At the middle of a robot joint's output face, this piece holds and drives a thin tube that carries the user's wires and the output sensor's magnet and runs in a ball bearing at its far end, and it must come off for service. Measured rearward from the output face, the recess is 26.2 mm across and 3.5 mm deep, with six M2 threads on 20 mm in its floor and a 13.5 mm bore behind; the tube, 5 mm inside, has a 5.97 mm end that starts at 1.5 mm and a 6.35 mm shoulder at 6.3 mm, where a loose 9.5 mm spacer must also find a stop. Nothing may stand proud, because the next link lies on the face; loads are only that bearing's drag and light end thrust, and 1,200 are wanted a year.

The tube needs more bonding length than the recess gives. A 9 mm boss therefore reaches 2.8 mm further back and makes a 6 mm socket 4.8 mm long. Its end face stops the spacer. In front, the hole narrows to the tube's own 5 mm, which stops the tube's end and leaves no step for the wires.

The disc is 26.14 mm across and drops into the recess with 0.06 mm of play. That pilot and the tube's socket are turned in one chucking from 6061-T6 bar, because an offset or tilted socket would force the tube sideways in the bearing at its far end.

Six counterbores, 4.1 mm wide and 2.0 mm deep, sink the M2 cap heads flush with the disc. They leave 1.4 mm under the heads and 1.0 mm to the rim. Anodising protects the visible face.

The disc is 3.4 mm thick, so its front face lies 0.1 mm behind the output face. At 3.5 mm, just the recess's depth, ±0.05 mm on each could stand it 0.1 mm proud and the next link would rock on it. At 3.4 mm the thickest disc in the shallowest recess, 3.45 mm each, is flush.

CAD program (build123d, mm):

```python
"""Centre cap.

z runs forward along the axis from the actuator's rear face. The output face is at z = LENGTH, and the brief's depths count back from there.
"""

import math
from build123d import *

class Round(float):
    """A corner of a turned contour that has this radius."""


LEAD = 0.3  # lead-in chamfer of bores, spigots and holes
EDGE = 0.3  # chamfer of the outer edges
SEAM = 0.15  # chamfer at a seam
POINT = 140  # drill point
CLEARANCE = {2: 2.3, 2.5: 2.8, 3: 3.3, 4: 4.2}
LENGTH = 53
BORE = 5
SMALL_THREAD = 2
COUNTERBORE_D = 4.1
COUNTERBORE_DEPTH = 2.1  # from the output face
SPOKES = 6
POCKET_ANGLES = [360 * k / SPOKES for k in range(SPOKES)]
CAP_D, CAP_GAP, CAP_SCREW_CIRCLE = 26.2, 0.06, 20
CAP_SEAT, CAP_BOSS_D, CAP_BOSS_END = 49.5, 9, 46.7
CAP_FACE = LENGTH - 0.1  # set back, so that tolerances can't stand the disc proud of the output face
TUBE_END_D = 6
TUBE_END = 51.5
CAP_OUTSIDE = [(CAP_BOSS_D, CAP_BOSS_END, LEAD), (CAP_BOSS_D, CAP_SEAT), (CAP_D - CAP_GAP, CAP_SEAT, LEAD), (CAP_D - CAP_GAP, CAP_FACE, SEAM)]
CAP_INSIDE = [(TUBE_END_D, CAP_BOSS_END, SEAM), (TUBE_END_D, TUBE_END), (BORE, TUBE_END), (BORE, CAP_FACE, EDGE)]


def polar(radius, angle):
    return radius * math.cos(math.radians(angle)), radius * math.sin(math.radians(angle))


def on_circle(diameter, angles):
    return [polar(diameter / 2, a) for a in angles]


def at(points, z):
    """Places on a face that looks to the front."""
    return Locations(*[Pos(x, y, z) for x, y in points])


def section(outside, inside):
    """Half section of a turned piece."""
    corners = outside + inside[::-1]
    with BuildSketch(Plane.XZ) as half:
        Polygon(*[(d / 2, z) for d, z, *_ in corners], align=None)
        for d, z, size in (c for c in corners if len(c) == 3):
            corner = half.vertices().sort_by_distance((d / 2, z, 0))[0]
            fillet(corner, size) if isinstance(size, Round) else chamfer(corner, size)
    return half.sketch


def drilling(*steps, lead=LEAD, point=False):
    """A hole that goes down from z = 0 in steps of (diameter, depth), with a chamfered mouth."""
    wall, top = [], 0
    for d, depth in steps:
        wall, top = wall + [(d, -top), (d, -depth)], depth
    if lead:
        wall = [(steps[0][0] + 2 * lead, 0), (steps[0][0], -lead)] + wall[1:]
    tip = top + point * steps[-1][0] / 2 / math.tan(math.radians(POINT / 2))
    with BuildPart() as hole:
        revolve(section(wall, [(0, 0), (0, -tip)]), Axis.Z)
    return hole.part


with BuildPart() as cap:
    revolve(section(CAP_OUTSIDE, CAP_INSIDE), Axis.Z)
    with at(on_circle(CAP_SCREW_CIRCLE, POCKET_ANGLES), LENGTH):
        add(drilling((COUNTERBORE_D, COUNTERBORE_DEPTH), (CLEARANCE[SMALL_THREAD], LENGTH - CAP_SEAT), lead=0), mode=Mode.SUBTRACT)

result = cap.part
```
